- Leads water from a horizontal inlet round a 155 mm impeller to an upward outlet, and alone carries a close-coupled pump.
- Datum: shaft axis and impeller's middle plane.
- Pipe flanges, ASME B16.1 class 125: inlet 3 in, face 100 mm forward; outlet 2 1/2 in (rim 177.8 mm), face 210 mm up.
- Plinth: 300 x 150 mm, 163 mm below the axis.
- Cover: joint 41 mm back, 165 mm spigot, eight 5/16-18 screws on 194 mm, two jacking screws on 188 mm. Impeller and motor leave rearward while the pipes stay connected.
- Front wear ring: 96 mm outside, 22 to 35 mm forward.
- 1/4 NPT ports: two at the outlet, one at the inlet, one drain.
- Width: 320 mm overall; the motor's conduit box takes 136 mm on one side.
- Water at 110 °C and 12 bar, proof 18 bar; a 25 kg motor overhangs rearward.
- Whole pump: at most $700. 3,000 a year.

The casing must hold 18 bar, carry the pump and stay on its pipes during service. It weighs about 22 kg, so stainless steel at some $10 a kilogram would take nearly a third of the $700. I use grey iron, sand cast and parted on the volute's middle plane with 1.2 degrees of draft. The inlet flange overhangs its neck, so an outside sand core must form the neck between the flange and the front wall.

A straight tangential neck would put the outlet 105 mm off the axis. Its flange would reach 194 mm, and with the conduit box the width would be 330 mm. I bend the neck back over the axis.

The wall grows from 11 to 17.5 mm as the volute widens, and falls to 8 mm in the neck. The tongue has a 10 mm nose radius and is blended into both side walls. I estimate 105 MPa at its root at 18 bar, still to be tested.

The 165 mm register lets the impeller out with 5 mm a side. At 12 bar the cover pulls with 1.2 x 21,400 = 25.7 kN, or 3.2 kN on each screw boss. Two ribbed feet, 127 x 272 mm over both, fit the plinth.

CAD program (build123d, mm):

```python
"""Casing. Z points forward to the inlet, and Y is up; sizes that end in _X are places along Z."""

import functools
import math
from build123d import *

AXIS_HEIGHT = 163
OUTLET_HEIGHT = 210  # above the axis
INLET_X = 100
JOINT_X = -41  # cover on casing
DRAFT = 1.2
SLOPE = math.tan(math.radians(DRAFT))
INLET_RIM, INLET_CIRCLE, INLET_BORE, INLET_THICK = 190.5, 152.4, 76.2, 23.5
OUTLET_RIM, OUTLET_CIRCLE, OUTLET_BORE, OUTLET_THICK = 177.8, 139.7, 63.5, 17.5
FLANGE_HOLE, FLANGE_HOLES, FLANGE_CHAMFER = 19.05, 4, 1
OUTLET_BORE_DEEP, OUTLET_CONE = 14.5, 2.5
CASING_SCREW_D = 7.94
CASING_TAP = (CASING_SCREW_D, 12.7, 6.5, 14.9)
NPT_D = 13.62
NPT_TAPER = 1 / 16
NPT_DRILL = 11.1
NPT_DEPTH = 12
NPT_CHAMFER = 0.45
PORT_DEPTH = 36
RIB, RIB_EDGE, BLEND = 9, 3, 2.5
DRUM_R, DRUM_FRONT_X = 93, 31.5
THROAT_R, THROAT_X, THROAT_BLEND = 48, 58, 5  # outside of the inlet neck
CONE_R, CONE_X = 54, 41.5  # the front wall thickens toward the neck, against the pressure
INLET_RIB_R, BELT_HIGH, BELT_WIDTHS = 64.5, 6, {180: 68, 360: 76}
INLET_RIB_ROOT = 16  # the ribs flare into the front wall
VOLUTE = [(65, 89, 25.5, 25, 11), (90, 98, 26.5, 26, 11), (135, 109, 27.5, 27, 11), (180, 116, 28, 27.5, 11), (225, 122.5, 29.5, 28.5, 12),
          (270, 130, 32, 30, 13.5), (315, 138, 36, 32.5, 15), (360, 145, 39.5, 35, 17), (390, 149, 40.5, 36, 17.5)]
NECK = [(74, 89, 40, 36, 15), (47, 114, 39, 34.5, 12), (24, 134, 38, 34.5, 10), (7, 158, 38, 36.5, 8), (0.5, 182, 39, 38.5, 8), (0, 200, 39, 38.5, 8)]
NECK_RIB = [(27.5, 84), (31, 106), (38.5, 130), (44.5, 151), (45.5, 166)]  # half length, height
CROTCH_WEB = 44  # fills the wedge between drum and neck
GAUGE_HEIGHT, GAUGE_FACE, PORT_BOSS_R = 173, 52, 13
SIDE_RIB = [(-34, GAUGE_HEIGHT + 13), (-41.5, GAUGE_HEIGHT - 9, 60), (-47, 70), (0, 80), (10, GAUGE_HEIGHT + 13)]
DRAIN_R, DRAIN_FACE_X = 113, 39
INLET_TAP_X, INLET_TAP_FACE = 57, 68
FOOT_LENGTH, FOOT_SPAN, FOOT_GAP, FOOT_THICK = 127, 270, 140, 12.5
FOOT_HOLE, FOOT_HOLES_ALONG, FOOT_HOLES_ACROSS = 14, 72, 208
WEB_ROOT, WEB_TOP, WEB_LEAN, WEB_THICK, WEB_TOP_LENGTH, GUSSET_TOP = 68, 88, 27, 11, 43, (96, -62)
REGISTER_D, CHAMBER_FRONT_X, CHAMBER_RIM_X, DIFFUSER_WIDTH = 165, 22, 17, 28
TONGUE_R, TONGUE_ANGLE, TONGUE_NOSE, TONGUE_ROOT, TONGUE_FLANKS = 93.5, 80, 10, 13.5, (50, -105)
CASING_CIRCLE, CASING_SCREWS, CASING_BOSS_R, CASING_BOSS_LENGTH = 194, 8, 13, 47
JACK_CIRCLE, JACK_PAD_R, JACK_PAD_LENGTH = 188, 7.5, 25
RING_BOSS_R = 55.5
SKIRT_D = 88
SKIRT_END_X = 35
WEAR_RING_D = 96
HANG = (Align.CENTER, Align.CENTER, Align.MAX)


def polar(radius, angle):
    return radius * math.cos(math.radians(angle)), radius * math.sin(math.radians(angle))


def pattern(count, first):
    """Angles at even steps round the axis."""
    return [first + k * 360 / count for k in range(count)]


def radial(angle, radius, z):
    """A plane that faces outward from the axis; its X lies along the axis."""
    return Plane((*polar(radius, angle), z), x_dir=(0, 0, 1), z_dir=(*polar(1, angle), 0))


def outline(corners, plane=Plane.XZ):
    """A face through corners (u, v) or (u, v, radius). On the default plane they are (r, z), to be revolved about Z."""
    with BuildSketch() as sketch:
        with BuildLine():
            Polyline(*[corner[:2] for corner in corners], close=True)
        make_face()
        for u, v, radius in [corner for corner in corners if len(corner) == 3]:
            fillet(sketch.vertices().sort_by_distance((u, v, 0))[0], radius)
    face = sketch.face()
    return plane * (face if face.normal_at().Z > 0 else -face)


def both_sides(corners):
    """Corners, then their mirror images about the second axis."""
    return corners + [(-u, *rest) for u, *rest in reversed(corners)]


@functools.cache
def tapped_hole(d, depth, drill, drill_depth):
    """The room of a tapped hole, from z = 0 downward, ending in the point of a 140 degree drill."""
    with BuildPart() as hole:
        revolve(outline([(0, 0), (d / 2, 0), (d / 2, -depth), (drill / 2, -depth), (drill / 2, -drill_depth),
                         (0, -drill_depth - 0.182 * drill)]), Axis.Z)
    return hole.part


def npt_corner(depth, inset=0):
    """A point (r, z) on the pipe thread's cone, that far under the port's face."""
    return (NPT_D - NPT_TAPER * depth) / 2 - inset, -depth


def pipe_port(drill_depth):
    """The room of a taper-tapped port, from z = 0 downward."""
    r = NPT_DRILL / 2
    with BuildPart() as port:
        revolve(outline([(0, 0), (NPT_D / 2 + NPT_CHAMFER, 0), npt_corner(NPT_CHAMFER), npt_corner(NPT_DEPTH), (r, -NPT_DEPTH), (r, -drill_depth),
                         (0, -drill_depth - 0.3 * NPT_DRILL)]), Axis.Z)
    return port.part


CASING_ANGLES = pattern(CASING_SCREWS, 180 / CASING_SCREWS)
JACK_ANGLES = pattern(2, 135)
FLANGE_ANGLES = pattern(FLANGE_HOLES, 45)
GAUGE_PORTS = [Plane((0, GAUGE_HEIGHT, way * GAUGE_FACE), x_dir=(1, 0, 0), z_dir=(0, 0, way)) for way in (1, -1)]
DRAIN_PORT = Plane((0, -DRAIN_R, DRAIN_FACE_X))
INLET_PORT = radial(0, INLET_TAP_FACE, INLET_TAP_X)
OUTLET_FACE = radial(90, OUTLET_HEIGHT, 0)
STATIONS = [(*polar(reach - deep, angle), deep, *rest) for angle, reach, deep, *rest in VOLUTE] + NECK


def volute_sections(inside, count=28):
    """Oval sections at even steps from the tongue to the outlet, of the waterway or of the outside."""
    depths = Edge.make_spline([Vector(x, y, deep) for x, y, deep, _, _ in STATIONS])
    widths = Edge.make_spline([Vector(x, y, wide) for x, y, _, wide, _ in STATIONS])
    walls = Edge.make_spline([Vector(x, y, wall) for x, y, _, _, wall in STATIONS])
    sections = []
    for k in range(count + 1):
        at, way, inset = depths @ (k / count), depths % (k / count), inside * (walls @ (k / count)).Z
        plane = Plane((at.X, at.Y, 0), x_dir=(-way.Y, way.X, 0), z_dir=(way.X, way.Y, 0))
        sections.append(Wire([Edge.make_ellipse(at.Z - inset, (widths @ (k / count)).Z - inset, plane)]))
    return sections


def rib_flank(z, *corner):
    """A corner in the section of a rib that is drafted from the parting z = 0."""
    return (RIB / 2 + 0.4 - abs(z) * SLOPE, z, *corner)


RIB_SECTION = both_sides([rib_flank(z) for z in (-60, 0, 60)])


def rib(face, edge=RIB_EDGE, drafted=False):
    """A cast rib to both sides of its outline, with rounded edges. One that crosses the parting is drafted."""
    across = face.normal_at()
    with BuildPart() as web:
        extrude(face, RIB if drafted else RIB / 2, both=True)
        if drafted:
            section = outline(RIB_SECTION, Plane((0, 0, 0), x_dir=across, z_dir=across.cross(Vector(0, 0, 1))))
            extrude(section, OUTLET_HEIGHT, both=True, mode=Mode.INTERSECT)
        sides = web.faces().filter_by(GeomType.PLANE).filter_by(lambda side: abs(side.normal_at().dot(across)) > 0.9)
        fillet(sides.edges().filter_by(lambda rim: not drafted or abs(rim.center().Z) > 0.01), edge)
    return web.part


FOOT_TOP, OUTLET_BACK = FOOT_THICK - AXIS_HEIGHT, OUTLET_HEIGHT - OUTLET_THICK


def web_face(y):
    """How far out the leaning web's outer face lies at that height."""
    return WEB_ROOT - (y - FOOT_TOP) * math.tan(math.radians(WEB_LEAN))


def casing_foot():
    """Sole plate and leaning web of the foot on the +X side, drafted from the parting."""
    sole, tip, heel = -AXIS_HEIGHT, FOOT_SPAN / 2 + 1, FOOT_GAP / 2
    with BuildPart() as foot:
        section = outline([(heel + 3, sole - 3), (tip, sole - 3), (tip, FOOT_TOP, 4.5), (WEB_ROOT, FOOT_TOP, 4), (web_face(-WEB_TOP), -WEB_TOP),
                           (web_face(-WEB_TOP) - WEB_THICK, -WEB_TOP), (WEB_ROOT - WEB_THICK, FOOT_TOP, 10)], Plane.XY)
        extrude(section, FOOT_LENGTH / 2 + 1, taper=DRAFT)
        mirror(about=Plane.XY)
        side = outline(both_sides([(FOOT_LENGTH / 2, sole), (FOOT_LENGTH / 2, FOOT_TOP - 1.8, 4.5), (WEB_TOP_LENGTH / 2, -WEB_TOP - 2)]), Plane.ZY)
        extrude(side, FOOT_SPAN, both=True, mode=Mode.INTERSECT)
        fillet([edge for edge in foot.edges() if min(abs((edge @ 0).Z), abs((edge @ 1).Z)) > 1
                and abs(edge.center().Z) > WEB_TOP_LENGTH / 2 + 1 and edge.center().Y > sole + 0.1], 2)
    return foot.part


def belt_rib(angle, reach):
    side = BELT_WIDTHS[angle] / 2
    belt = both_sides([(side - 12, DRUM_R - 20), (side, DRUM_R - 7, 8), (side, reach + BELT_HIGH, side - 2)])
    return rib(outline(belt, Plane.ZX.rotated((0, 0, angle))), drafted=True)


def cast_on(casting, shapes, radius=BLEND):
    """Adds shapes to a casting, with a fillet all round their roots."""
    add(shapes)
    fillet(casting.edges(Select.NEW), radius)


def round_boss(radius, length, edge, flare=0):
    """A boss with a rounded edge, from z = 0 downward; it widens at the slope flare."""
    with BuildPart() as boss:
        revolve(outline([(0, 0), (radius, 0, edge), (radius + flare * length, -length), (0, -length)]), Axis.Z)
    return boss.part


def joint_bosses(circle, angles, radius, length, edge):
    """Bosses that run from the joint face into the volute."""
    boss = Plane((circle / 2, 0, JOINT_X + length), x_dir=(-1, 0, 0)) * round_boss(radius, length, edge, -SLOPE)
    return [boss.rotate(Axis.Z, angle) for angle in angles]


def volute_room():
    """The cored room round the impeller: diffuser, volute and neck."""
    with BuildPart() as water:
        with BuildSketch():  # the diffuser ends at the tongue
            with BuildLine():
                spiral = Spline(*[station[:2] for station in STATIONS[1:len(VOLUTE) + 2]])
                nose = Vector(polar(TONGUE_R, TONGUE_ANGLE))
                tongue = CenterArc(nose, TONGUE_NOSE, TONGUE_FLANKS[0], TONGUE_FLANKS[1] - TONGUE_FLANKS[0])
                Line(spiral @ 1, tongue @ 0)
                Polyline(tongue @ 1, (0, 0), spiral @ 0)
            make_face()
        extrude(amount=DIFFUSER_WIDTH / 2, both=True)
        fillet(water.faces().filter_by(Axis.Z).edges(), TONGUE_ROOT)
        add(Solid.make_loft(volute_sections(inside=True)))
    return water.part


def casing_drum():
    """The drum round the impeller, with the inlet neck and flange."""
    flange_back = INLET_X - INLET_THICK
    with BuildPart() as drum:
        revolve(outline([(0, JOINT_X), (DRUM_R + JOINT_X * SLOPE, JOINT_X), (DRUM_R, 0), (DRUM_R - DRUM_FRONT_X * SLOPE, DRUM_FRONT_X, 3),
                         (CONE_R, CONE_X, 6), (THROAT_R, THROAT_X, 20), (THROAT_R, flange_back, THROAT_BLEND),
                         (INLET_RIM / 2 + INLET_THICK * SLOPE, flange_back, 2.5), (INLET_RIM / 2, INLET_X - FLANGE_CHAMFER),
                         (INLET_RIM / 2 - FLANGE_CHAMFER, INLET_X), (0, INLET_X)], Plane.YZ), Axis.Z)
        toe = INLET_RIB_R + INLET_RIB_ROOT
        web = both_sides([(toe, DRUM_FRONT_X - 12), (toe, DRUM_FRONT_X - 1), (INLET_RIB_R, CONE_X + 1, INLET_RIB_ROOT), (INLET_RIB_R, flange_back + 5)])
        cast_on(drum, [rib(outline(web, plane)) for plane in (Plane.XZ, Plane.YZ)], 3)
        cast_on(drum, INLET_PORT * round_boss(PORT_BOSS_R - 1, 28, 2))
    return drum.part


def casing_volute():
    """The volute, with the outlet neck and flange."""
    sections = volute_sections(inside=False)
    with BuildPart() as volute:
        add([Solid.make_loft(sections[:13]), Solid.make_loft(sections[12:])])
        flange = outline([(0, OUTLET_HEIGHT), (OUTLET_RIM / 2 - FLANGE_CHAMFER, OUTLET_HEIGHT), (OUTLET_RIM / 2, OUTLET_HEIGHT - FLANGE_CHAMFER),
                          (OUTLET_RIM / 2, OUTLET_BACK, 2.5), (0, OUTLET_BACK - OUTLET_CONE)], Plane.XY)
        cast_on(volute, revolve(flange, Axis.Y, mode=Mode.PRIVATE), 4)
    return volute.part


def gauge_bosses():
    with BuildPart() as pair:
        with BuildSketch():
            with Locations((0, GAUGE_HEIGHT)):
                Circle(PORT_BOSS_R + 1)
                Rectangle(2 * PORT_BOSS_R + 2, OUTLET_BACK - GAUGE_HEIGHT + 8, align=(Align.CENTER, Align.MIN))
        extrude(amount=GAUGE_FACE, taper=DRAFT)
        mirror(about=Plane.XY)
        fillet(pair.faces().filter_by(Axis.Z).edges(), BLEND)
    return pair.part


def neck_ribs():
    """A rib from the drum to each gauge boss, and the web under the neck between them."""
    with BuildSketch(Plane.ZY) as side:
        with BuildLine():
            edge = Spline(*NECK_RIB)
            other = mirror(edge, Plane.YZ).edge()
            Line(edge @ 0, other @ 0)
            Line(edge @ 1, other @ 1)
        make_face()
    web = [polar(DRUM_R - 4, 90), polar(DRUM_R - 4, 50), *[station[:2] for station in NECK[:4]], (0, NECK[3][1])]
    with BuildPart() as ribs:
        extrude(side.sketch, RIB, both=True)
        extrude(outline(RIB_SECTION), OUTLET_HEIGHT, both=True, mode=Mode.INTERSECT)
        fillet(ribs.edges().filter_by(GeomType.LINE, reverse=True), RIB_EDGE)
        extrude(outline(web, Plane.XY), CROTCH_WEB / 2, both=True)
        fillet(ribs.edges(Select.NEW).filter_by(Axis.Y), BLEND)
    return ribs.part


@functools.cache
def casing_body():
    """The casing's outside, solid."""
    with BuildPart() as body:
        add(casing_drum())
        cast_on(body, casing_volute(), 2)
        cast_on(body, joint_bosses(CASING_CIRCLE, CASING_ANGLES, CASING_BOSS_R + 0.6, CASING_BOSS_LENGTH, 6), 1.5)
        cast_on(body, joint_bosses(JACK_CIRCLE, JACK_ANGLES, JACK_PAD_R, JACK_PAD_LENGTH, 3), 1.5)  # the cover's jacking screws bear on these
        cast_on(body, [belt_rib(angle, reach) for angle, reach, *_ in VOLUTE if angle in BELT_WIDTHS], 1.5)
        cast_on(body, gauge_bosses())
        cast_on(body, neck_ribs(), 1.5)
        cast_on(body, rib(outline(SIDE_RIB, Plane.XY)), 1.5)
        cast_on(body, DRAIN_PORT * round_boss(PORT_BOSS_R - 1.5, 30, 2, SLOPE))
        foot = casing_foot()
        gusset = rib(outline([(WEB_ROOT - 2, FOOT_TOP - 6), (FOOT_SPAN / 2 - 2, FOOT_TOP - 6), GUSSET_TOP, (web_face(-108) - 5, -108)], Plane.XY))
        for piece in (foot, gusset):
            cast_on(body, [piece, piece.mirror(Plane.YZ)], 1.4)
    return body.part


REGISTER = [(REGISTER_D / 2 + 1, JOINT_X), (REGISTER_D / 2, JOINT_X + 2.5), (REGISTER_D / 2, 0)]
CHAMBER = [(REGISTER_D / 2, CHAMBER_RIM_X, 11), (RING_BOSS_R, CHAMBER_FRONT_X, 10)]
RING_SEAT = [(WEAR_RING_D / 2 + 0.5, CHAMBER_FRONT_X), (WEAR_RING_D / 2, CHAMBER_FRONT_X + 1), (WEAR_RING_D / 2, SKIRT_END_X),
             (SKIRT_D / 2 + 1.5, SKIRT_END_X), (SKIRT_D / 2 + 1.5, SKIRT_END_X + 3), (INLET_BORE / 2, SKIRT_END_X + 3), (INLET_BORE / 2, INLET_X)]

with BuildPart() as waterway:
    revolve(outline([(0, JOINT_X), *REGISTER, *CHAMBER, *RING_SEAT, (0, INLET_X)]), Axis.Z)
    add(volute_room())
with BuildPart() as holes:
    with Locations((0, 0, INLET_X)), PolarLocations(INLET_CIRCLE / 2, FLANGE_HOLES, FLANGE_ANGLES[0]):
        Cylinder(FLANGE_HOLE / 2, INLET_THICK, align=HANG)
    with Locations(OUTLET_FACE):
        Cylinder(OUTLET_BORE / 2, OUTLET_BORE_DEEP, align=HANG)
        with PolarLocations(OUTLET_CIRCLE / 2, FLANGE_HOLES, FLANGE_ANGLES[0]):
            Cylinder(FLANGE_HOLE / 2, OUTLET_THICK + 2.5, align=HANG)
    with Locations(radial(270, AXIS_HEIGHT, 0)), GridLocations(FOOT_HOLES_ALONG, FOOT_HOLES_ACROSS, 2, 2):
        Cylinder(FOOT_HOLE / 2, FOOT_THICK + 1, align=HANG)
    with Locations(*[Plane((*polar(CASING_CIRCLE / 2, angle), JOINT_X), z_dir=(0, 0, -1)) for angle in CASING_ANGLES]):
        add(tapped_hole(*CASING_TAP))
    with Locations(*GAUGE_PORTS, DRAIN_PORT, INLET_PORT):
        add(pipe_port(PORT_DEPTH))
with BuildPart() as casing:
    add(casing_body())
    add(waterway.part, mode=Mode.SUBTRACT)
    add(holes.part, mode=Mode.SUBTRACT)

result = casing.part
```
